- Carriage and ball nut in one, for a U-rail module.
- Datum: block centre x = 0, screw axis y = z = 0.
- Load face at z 10: four M5 on 30 x 30 mm.
- Rail: walls at y ±21.3, floor up to z -12.2; 3.175 mm balls centred at y ±21.15, z -5.4, returning through the block at y ±14.65.
- Screw: 12 mm, left-hand, 5 mm lead; 2.5 mm balls on a 6.15 mm radius.
- Two deflectors return them: one on top at x 17.5, one below at x 5. Plates 13.6 x 18.2 mm, centred 1 mm further towards +x; plugs 11.4 x 5.8 mm; two M2 screws each.
- Plastic end caps: M3 at y ±17, z 3; 2.3 mm pegs, 2 mm long, at y ±11, z 0.
- A dovetail seal strip along each side, 6 mm at its root, centred at z 3.
- Length available: 56 mm.
- Loads: 300 N down, 360 N along, 22 Nm of tilt.

Both ball tracks and the nut groove are cut into this one piece, so it needs a hard skin over a tough core: 20MnCr5, milled, case-hardened by carburising, with the tapped holes kept soft. The nut is lapped first. Tracks and load pads are then ground true to it, so that guide and screw do not fight each other.

The block is 51 mm long and 42 mm wide, 0.3 mm clear of each rail wall. Its tracks flare over the last 1.5 mm, so balls take up load gradually. A relief at the root of each track frees the grinding wheel. The return bores are 3.5 mm, straight through, with 3 mm of steel left to the tracks.

The nut groove fills only the half that holds the two circuits. The other half is bored to 15 mm, which shortens the cutting and lapping. Pockets for the deflectors have 2.5 mm corners for the cutter. The middle of the top lies 0.5 mm lower, so only the pads at the load screws are ground.

The part in FreeCAD (millimetres):

```python
"""Block."""

from math import atan2, cos, degrees, pi, radians, sin, sqrt

import FreeCAD as App
import Part
from FreeCAD import Vector

PITCH = {2: 0.4, 2.6: 0.45, 3: 0.5, 4: 0.7, 5: 0.8}
EDGE, BREAK = 0.5, 0.3
GUIDE_BALL, NUT_BALL = 3.175, 2.5
CONFORMITY = 0.52  # no play: balls are picked by size to suit the grooves
TRACK_Y, TRACK_Z = 21.15, -5.4
TURN_R, RETURN_D = 3.25, 3.5
ENTRY_D, ENTRY_END_D, ENTRY_L = 3.7, 3.1, 1.5  # the block's tracks flare at both ends, so that balls take up their load gently
ROOT_D, ROOT_Y = 1.5, TRACK_Y - 1  # relief for the grinding wheel in the block's tracks
TURN_Y = TRACK_Y - TURN_R
LEAD = 5
BALL_R = 6.15  # ball path
BLOCK_L, BLOCK_W, BLOCK_TOP, BLOCK_BOTTOM, BLOCK_CORNER = 51, 42, 10, -11, 1.5
PAD_Y, PAD_H, LOAD_PITCH, LOAD_DEPTH = 9.3, 0.5, 30, 8  # M5 for the load
RECESS_W, RECESS_Y, RECESS_H, RECESS_R, RECESS_TAP = 15, 8.5, 1.5, 3, 3
NUT_D, NUT_END, FREE_D = 12.5, -1, 15
KEY_Z, KEY_W, KEY_H = 3, 6, 1.2  # 60 degree dovetail for the top seal
CAP_HOLES = [(-17, 3), (17, 3)]
CAP_DEPTH = 5
CAP_X = BLOCK_L / 2
CIRCUITS = [(3.5 * LEAD, 0), (LEAD, 180)]  # place along the block and side
POCKET_L, POCKET_Z, POCKET_R = 14, 8, 2.5
POCKET_X = CAP_X - POCKET_L / 2 - CIRCUITS[0][0]  # from the channel; the upper pocket opens to the end cap
WINDOW_L = 11.6
WINDOW_W = 6
WINDOW_TURN = 112
PLATE_HOLES = [(POCKET_X + way * 4.2, way * 4.6) for way in (-1, 1)]
PEG_D = 2.5
PEG_L = 2
STOPS = [(-11, 0), (11, 0)]


def facing(x, way=1):
    """Plane across the axis at x that looks along +x or -x; its first coordinate is way * y, its second z."""
    return App.Placement(Vector(x, 0, 0), App.Rotation(Vector(0, way, 0), Vector(0, 0, 1), Vector(way, 0, 0)))


def level(z):
    """Plane at height z that looks up."""
    return App.Placement(Vector(0, 0, z), App.Rotation())


def around(diameter, angles):
    return [Vector(diameter / 2 * cos(radians(a)), diameter / 2 * sin(radians(a)), 0) for a in angles]


def both_sides(half):
    return half + [(-y, z) for y, z in reversed(half)]


def drill(plane, point, d, depth):
    hole = Part.makeCylinder(d / 2, depth, Vector(point[0], point[1], -depth))
    return hole.transformed(plane.toMatrix())


def drill_depth(d, depth):
    return depth + 2.5 * PITCH[d]


def tap(plane, point, d, depth):
    return [drill(plane, point, d, depth), drill(plane, point, d - PITCH[d], drill_depth(d, depth))]


def arch(ball):
    """Radius and centre offset of the gothic arch flanks, which a ball touches at 45 degrees."""
    radius = CONFORMITY * ball
    return radius, (radius - ball / 2) / sqrt(2)


def gothic(ball):
    radius, offset = arch(ball)
    tip = sqrt(radius**2 - offset**2) - offset
    tips = around(2 * tip, (0, 90, 180, 270, 0))
    touches = around(ball, (45, 135, 225, 315))
    flanks = [Part.Arc(a, b, c).toShape() for a, b, c in zip(tips, touches, tips[1:])]
    return Part.Face(Part.Wire(flanks))


def ball_groove(start, end, through):
    """Turns of the helical groove from start to end; it passes under the axis at x = through."""
    path = Part.makeHelix(LEAD, LEAD, BALL_R, 0, True)
    tilt = App.Rotation(Vector(1, 0, 0), degrees(atan2(2 * pi * BALL_R, LEAD)))
    section = gothic(NUT_BALL).transformed(App.Placement(Vector(BALL_R, 0, 0), tilt).toMatrix())
    turn = Part.Wire(path.Edges).makePipeShell([section.OuterWire], True, True)
    first, last = int((start - through) // LEAD) - 1, int((end - through) // LEAD) + 1
    along = App.Rotation(Vector(0, 1, 0), 90)
    return [
        turn.transformed(App.Placement(Vector(through + k * LEAD, 0, 0), along).toMatrix())
        for k in range(first, last + 1)
    ]


def dovetail():
    """Seat of the top seal in the +y side of block and caps."""
    side, root, mouth = BLOCK_W / 2, KEY_W / 2, KEY_W / 2 - KEY_H / sqrt(3)
    return [(side, KEY_Z - mouth), (side - KEY_H, KEY_Z - root), (side - KEY_H, KEY_Z + root), (side, KEY_Z + mouth)]


def block_outline():
    side = BLOCK_W / 2
    return both_sides(
        [(side - BLOCK_CORNER, BLOCK_BOTTOM), (side, BLOCK_BOTTOM + BLOCK_CORNER)]
        + dovetail()
        + [(side, BLOCK_TOP - EDGE), (side - EDGE, BLOCK_TOP), (PAD_Y, BLOCK_TOP), (PAD_Y, BLOCK_TOP - PAD_H)]
    )


def rounded_box(length, width, height, radius, corner):
    """Box with rounded upright edges."""
    box = Part.makeBox(length, width, height, corner)
    return box.makeFillet(radius, [e for e in box.Edges if e.BoundBox.ZLength > height / 2])


def window():
    """Slot from the pocket's floor down to the axis."""
    r, x = WINDOW_W / 2, (WINDOW_L - WINDOW_W) / 2
    a, b, c, d = [Vector(*p, -POCKET_Z) for p in ((-x, -r), (x, -r), (x, r), (-x, r))]
    outline = Part.Wire([
        Part.LineSegment(a, b).toShape(),
        Part.Arc(b, Vector(x + r, 0, -POCKET_Z), c).toShape(),
        Part.LineSegment(c, d).toShape(),
        Part.Arc(d, Vector(-x - r, 0, -POCKET_Z), a).toShape(),
    ])
    slot = Part.Face(outline).extrude(Vector(0, 0, POCKET_Z))
    return slot.rotated(Vector(0, 0, 0), Vector(0, 0, 1), WINDOW_TURN)


points = [Vector(-CAP_X, y, z) for y, z in block_outline()]
block = Part.Face(Part.makePolygon(points + points[:1])).extrude(Vector(BLOCK_L, 0, 0))
block = block.cut(drill(facing(CAP_X), (0, 0), NUT_D, BLOCK_L))
for way in (-1, 1):
    end = facing(way * CAP_X, way)
    track = gothic(GUIDE_BALL).translated(Vector(TRACK_Y, TRACK_Z, -BLOCK_L)).extrude(Vector(0, 0, BLOCK_L))
    block = block.cut(track.transformed(end.toMatrix()))
    block = block.cut(drill(end, (ROOT_Y, TRACK_Z), ROOT_D, BLOCK_L))
    block = block.cut(drill(end, (TURN_Y - TURN_R, TRACK_Z), RETURN_D, BLOCK_L))
block = block.cut(drill(facing(-CAP_X, -1), (0, 0), FREE_D, CAP_X + NUT_END))

for x, side in CIRCUITS:
    floor = App.Placement(Vector(x, 0, 0), App.Rotation(Vector(1, 0, 0), side)) * level(POCKET_Z)
    run_out = 0 if side else POCKET_R
    corner = Vector(POCKET_X - POCKET_L / 2, -PAD_Y, 0)
    pocket = rounded_box(POCKET_L + run_out, 2 * PAD_Y, POCKET_Z, POCKET_R, corner)
    block = block.cut(pocket.transformed(floor.toMatrix()))
    block = block.cut(window().transformed(floor.toMatrix()))
    for point in PLATE_HOLES:
        block = block.cut(drill(floor, point, 2, POCKET_Z))  # M2

for y in (-RECESS_Y - BLOCK_W, RECESS_Y):
    corner = Vector(-RECESS_W / 2, y, BLOCK_TOP - RECESS_H)
    block = block.cut(rounded_box(RECESS_W, BLOCK_W, RECESS_H, RECESS_R, corner))

holes = []
for y in (-LOAD_PITCH / 2, LOAD_PITCH / 2):
    for x in (-LOAD_PITCH / 2, LOAD_PITCH / 2):
        holes += tap(level(BLOCK_TOP), (x, y), 5, LOAD_DEPTH)
    holes += tap(level(BLOCK_TOP - RECESS_H), (0, y), 2.6, RECESS_TAP)
for way in (-1, 1):
    end = facing(way * CAP_X, way)
    for point in CAP_HOLES:
        holes += tap(end, point, 3, CAP_DEPTH)
    for point in STOPS:
        holes.append(drill(end, point, PEG_D, PEG_L + 1))
for hole in holes:
    block = block.cut(hole)

for way in (-1, 1):
    out = Vector(way, 0, 0)
    for side in (-1, 1):
        base = Vector(way * (CAP_X - ENTRY_L), side * TRACK_Y, TRACK_Z)
        block = block.cut(Part.makeCone(ENTRY_END_D / 2, ENTRY_D / 2, ENTRY_L, base, out))
        base = Vector(way * (CAP_X - BREAK), side * (TURN_Y - TURN_R), TRACK_Z)
        block = block.cut(Part.makeCone(RETURN_D / 2, RETURN_D / 2 + BREAK, BREAK, base, out))

block = block.removeSplitter()
block = block.cut(ball_groove(NUT_END, CAP_X, CIRCUITS[0][0]))

result = block
Part.show(result)
```
